For a drone's ten-LED work lamp we need the inner frame. It keeps stray light out of the cameras, holds the circuit board down and carries the clear front pane.

Heights count from the housing's floor, x and y from its middle.

- Housing: 84 × 42 mm inside at its rim, height 15, narrowing by 2° per side.
- Board: 80 × 38 mm, 1.6 mm thick, lying on the floor.
- LEDs: x 0, ±15.5 and ±31, in two rows at y ±7.5, about 1 mm tall.
- Threads for M3 in the housing at (±23, 0), through the board.
- Pane: 1.5 mm sheet, to be glued on at height 11.

From an LED's centre, no direct light may leave at more than 35° to the axis. Outdoor use with vibration. One per drone, 4,000 a year.

One PC-ABS moulding can shade, clamp and carry the pane, and two screws then hold the whole lamp together.

The plate is 2 mm thick and 83.2 × 41.2 mm. It leaves about 0.3 mm to the housing all round, which the pane's glue can fill. Its face lies at height 11.

Each LED looks out through a cone of its own, 6 mm wide near the LED and 10 mm at the face. From the LED's top, at height 2.6, the rim cuts the light off at 31 to 32°. The cones reach down to height 5, so they clear the LEDs. Three open into a 13 mm recess, 0.6 mm deep.

Two hollow posts stand on the board at the screws and press it to the housing's floor, which also takes its heat. The screw heads sink into 6 mm pockets so that the pane lies flat.

All cones and posts taper along one direction, so the mould needs no slides.

CAD program (CadQuery, mm):

```python
"""Lamp bezel."""

import math
import cadquery as cq

DRAFT = 1


def tan(degrees):
    return math.tan(math.radians(degrees))


def posts(d, z0, z1, spots, draft=DRAFT):
    """Round bosses, d across at z0 and tapering toward z1."""
    height = abs(z1 - z0)
    tip = d / 2 - height * tan(draft)
    post = cq.Solid.makeCone(d / 2, tip, height, cq.Vector(0, 0, z0), cq.Vector(0, 0, z1 - z0))
    return cq.Workplane("XY").pushPoints(spots).eachpoint(lambda loc: post.moved(loc))


BOARD_H = 1.6
LAMP_PLAN = (90, 48)
LAMP_LEDS = [(x, y) for x in (-31, -15.5, 0, 15.5, 31) for y in (-7.5, 7.5)]
LAMP_SCREWS = [(-23, 0), (23, 0)]
BEZEL_Z = 9
BEZEL_H = 2
BEZEL_TOP = BEZEL_Z + BEZEL_H

plate = (
    cq.Sketch()
    .rect(LAMP_PLAN[0] - 2 * 3.4, LAMP_PLAN[1] - 2 * 3.4)
    .vertices()
    .fillet(2)
)
screw_heads = (
    cq.Workplane("XY", origin=(0, 0, BEZEL_Z - 0.5))
    .pushPoints(LAMP_SCREWS)
    .circle(6 / 2)
    .extrude(BEZEL_H + 0.5)
)

result = (
    cq.Workplane("XY", origin=(0, 0, BEZEL_TOP))
    .placeSketch(plate)
    .extrude(-BEZEL_H, taper=2)
    .union(posts(12.6, BEZEL_Z + 1, 5, LAMP_LEDS, 14))
    .union(posts(7.5, BEZEL_Z + 1, BOARD_H, LAMP_SCREWS))
    .cut(posts(10, BEZEL_TOP, 5, LAMP_LEDS, 18))
    .cut(posts(13, BEZEL_TOP, BEZEL_TOP - 0.6, LAMP_LEDS[3:8:2], 20))
    .cut(screw_heads)
    .cut(posts(3.6, BEZEL_Z, BOARD_H, LAMP_SCREWS))
)
```
